- Holds a wheel on the axle of a sewer crawler. Operators change wheels themselves, in the yard.
- The wheel hub has a round recess, 22.5 mm across and 4.6 mm deep. In its floor is an 8 mm hexagonal hole for the axle.
- The axle ends 0.3 mm below that floor and has an M5 thread in its end.
- An M5 cap screw (head 8.5 mm across, 5 mm high) with a 9 x 0.6 mm lock washer pulls the part against the hub with about 4 kN.
- An 8.2 x 1.5 mm O-ring sits round the screw head to keep grit out.
- The part may stand at most 3 mm out of the recess, because the pipe wall is close.
- It must come out of a recess packed with mud without a special puller.
- Sewage, grit and pressure washing. 1,200 a year.

The clamp load has to pass from a small washer to the rim of a hexagonal hole of about the same size, so the floor under the screw matters most. I make it 1.5 mm thick: 4,000 N over a 9 mm circle is 94 MPa in shear, which 303 stainless takes.

The part is turned from bar, 21.6 mm across, so it drops into the 22.5 mm recess. An 11 mm bore surrounds the screw head. That leaves 1.25 mm for the 1.5 mm O-ring, which is squeezed by a sixth. The outside tapers to 14 mm at the top, 6.5 mm up, so it stands 1.9 mm out of the hub.

For removal I mill three scallops of 10 mm radius through the full height. Each opens a gap of up to 3.7 mm to the recess wall, wide enough to rinse out the mud and work the piece loose with a screwdriver. They stop 2 mm short of the bore, so the O-ring keeps a whole wall.

CAD program (OpenSCAD, mm):

```openscad
// Wheel retainer.

$fn = 96;

eps = 0.01;
retainer_r = 10.8;
retainer_seat = 1.5;
retainer_scallop = [17.5, 10];  // distance from the axis, radius
retainer_profile = [
    [2.75, 0], [retainer_r, 0], [retainer_r, 3.2], [7, 6.5],
    [5.5, 6.5], [5.5, retainer_seat], [2.75, retainer_seat]
];

module retainer() {
    difference() {
        rotate_extrude() polygon(retainer_profile);
        for (a = [0, 120, 240])
            rotate([0, 0, a])
                translate([retainer_scallop[0], 0, -eps])
                    cylinder(r = retainer_scallop[1], h = 7 + eps);
    }
}

retainer();
```
